The roof of a toy dinosaur's mouth carries its upper teeth and a 5 mm lamp that shines down. Measure from the front of two 2.55 mm holes in the head's ledges; the second is 27 mm behind it on the middle plane, and the lamp's axis 15 mm behind it. The lip's edge hangs 2.1 mm below the ledges 8 mm ahead of the front hole, 6.2 mm below them 8 mm behind it, and about 6.5 mm at 33 mm behind. The head's inner walls stand about 7.9 mm from the middle plane 4 mm ahead of the hole, and 17 mm from it 33 mm behind. Children of three and up will touch the teeth and pull them with up to 70 N, so there may be no sharp points and no loose small parts. Yearly need: 200,000.

Separate teeth would be two dozen small parts to lose, so plate and teeth are one moulding. Hard PVC suits it: it comes in a tooth colour, bonds well and holds a slender tooth upright.

The plate is 1.6 mm thick and follows the mouth's outline inside the head's walls. Two 2.4 mm pegs stand 2 mm above it and locate it in the ledges, where it is glued. A 5.1 mm hole takes the lamp.

Twelve teeth a side stand just inside the plate's edge. Each is long enough to pass the lip at its own place and show 2 to 4.4 mm below it, the longest at the eighth and ninth from the front. Their tips are rounded to 0.75 mm, so they look pointed without being sharp. All teeth point straight down and taper, so the mould parts at the back of the plate and needs no slide.

A tooth that stands free from the plate does not bear 70 N sideways. On the ninth, 7.6 mm long, a pull halfway down the part that shows gives 70 x 5.4 = 378 N mm, and at 2.8 mm thick about 180 MPa at the root; hard PVC breaks at about 80 MPa, so such a tooth snaps at some 30 N and leaves a loose small part. So a ridge 3.4 mm wide joins the teeth from the plate down to the lip's edge, behind which it is hidden, and TOOTH_D is 3 mm, which makes the ninth tooth 2.9 mm thick where it leaves the ridge. The lever there is 2.2 mm, and 70 x 2.2 = 154 N mm gives about 63 MPa. At the plate the ridge takes the 378 N mm with about 53 MPa, even if only one tooth's 3.7 mm of its length is counted.

Thicker teeth don't fit. Their middle line lies 1.55 mm inside the plate's edge: past that edge a tooth would lock in the mould, and further in the front tips would crowd the lower teeth as the mouth shuts. The ridge has a degree of draft, and any sink over it falls on the plate's hidden back.

The part in CadQuery (millimetres):

```python
"""Upper teeth, placed as in the whole toy: the nose points to -x and z is up. The ledges' front hole is at x = -149, y = 0, and their undersides at z = 126.36."""

import math
import cadquery as cq

UPPER_LIP = [(-163, 126), (-157, 124.3), (-150, 122.4), (-141, 120.2), (-133, 121), (-125, 121.6), (-117, 120), (-109, 118.3), (-96, 118.3)]


def tan(degrees):
    return math.tan(math.radians(degrees))


PALATE_Z = 124.6
PLATE_T = 1.6
PALATE = [(-156.8, 0), (-155.8, 4.4), (-153, 7.2), (-146, 9.8), (-138, 11.1), (-130, 12.5), (-123, 14), (-116, 15.9)]  # x, half width
UPPER_TEETH = [2.8, 3, 3, 3, 2.6, 2.2, 2.6, 4.2, 4.4, 3, 2, 2]  # height beyond the lip, from the front
TOOTH_D, TOOTH_TIP_R, PEG_D = 3, 0.75, 2.4
RIDGE = (-1.05, 2.35)  # outer and inner face of the ridge that joins the teeth, inward from their middle line
PALATE_PEGS = (-149, -122)
MOUTH_LAMP_X = -134


def row_at(rows, s):
    """A table's row at s, on curves that pass through the given rows and never overshoot them."""
    s = min(max(s, rows[0][0]), rows[-1][0])
    k = min(sum(r[0] <= s for r in rows), len(rows) - 1) - 1
    h = rows[k + 1][0] - rows[k][0]
    t, out = (s - rows[k][0]) / h, []
    for i in range(1, len(rows[0])):
        a, b, c = ((rows[j + 1][i] - rows[j][i]) / (rows[j + 1][0] - rows[j][0]) for j in (max(k - 1, 0), k, min(k + 1, len(rows) - 2)))
        p, q = (2 * m * b / (m + b) if m * b > 0 else 0 for m in (a, c))
        out.append((1 + 2 * t) * (1 - t) ** 2 * rows[k][i] + t * (1 - t) ** 2 * h * p + t * t * (3 - 2 * t) * rows[k + 1][i] + t * t * (t - 1) * h * q)
    return out


def tooth_row(outline, z, way, lip, heights):
    """A plate shaped to the mouth, with a row of blunt teeth round its edge, joined by a ridge as far as the lip; way is 1 if they point up."""
    profile = cq.Workplane("XY", origin=(0, 0, z)).spline([*((x, -y) for x, y in outline[:0:-1]), *outline])
    edge, up = profile.val(), cq.Vector(0, 0, 1)
    roots = cq.Edge.makeSpline([edge.positionAt(k / 60) + edge.tangentAt(k / 60).cross(up) * (TOOTH_D / 2 + 0.05) for k in range(61)])
    count = len(heights)
    place = lambda k: 0.5 + (k + 0.5) / (count + 0.15) / 2  # of a tooth along the roots, counted from the middle

    def ridge(k):
        """The ridge's section at that place, from inside the plate to the lip's edge, with a degree of draft."""
        spot, inward, root = roots.positionAt(place(k)), roots.tangentAt(place(k)).cross(up), z - way * 0.5
        end = row_at(lip, spot.x)[0]
        slim = tan(1) * abs(end - root)
        return cq.Wire.makePolygon([cq.Vector(spot.x + a * inward.x, spot.y + a * inward.y, h)
            for a, h in ((RIDGE[0], root), (RIDGE[0] + slim, end), (RIDGE[1] - slim, end), (RIDGE[1], root))], close=True)

    row = profile.close().extrude(-way * PLATE_T)
    row = row.union(cq.Solid.makeLoft([ridge(k) for k in (-count - 0.25, *range(-count, count), count - 0.75)], True))  # straight from tooth to tooth
    for k, high in enumerate(heights):
        spot = roots.positionAt(place(k))
        length, r = way * (row_at(lip, spot.x)[0] - z) + high, TOOTH_D / 2 * (0.72 + 0.07 * high)
        tooth = (
            cq.Workplane("XZ")
            .moveTo(0, -way * 0.5)
            .lineTo(r, -way * 0.5)
            .lineTo(r - 0.1, way * (length - 0.8 * high))
            .radiusArc((TOOTH_TIP_R, way * (length - 0.5)), -way * 3 * high)
            .radiusArc((0.2, way * length), -way * TOOTH_TIP_R)
            .lineTo(0, way * length)
            .close()
            .revolve(360, (0, 0), (0, 1))
        )
        for y in (spot.y, -spot.y):
            row = row.union(tooth.translate((spot.x, y, z)))
    return row


pegs = (
    cq.Workplane("XY", origin=(0, 0, PALATE_Z + 1))
    .pushPoints([(x, 0) for x in PALATE_PEGS])
    .circle(PEG_D / 2)
    .extrude(PLATE_T + 1)
    .faces(">Z")
    .edges()
    .chamfer(0.3)
)
lamp = cq.Workplane("XY", origin=(MOUTH_LAMP_X, 0, PALATE_Z)).cylinder(6, 2.55)  # 5 mm LED

teeth = tooth_row(PALATE, PALATE_Z, -1, UPPER_LIP, UPPER_TEETH).union(pegs).cut(lamp)

result = teeth
```
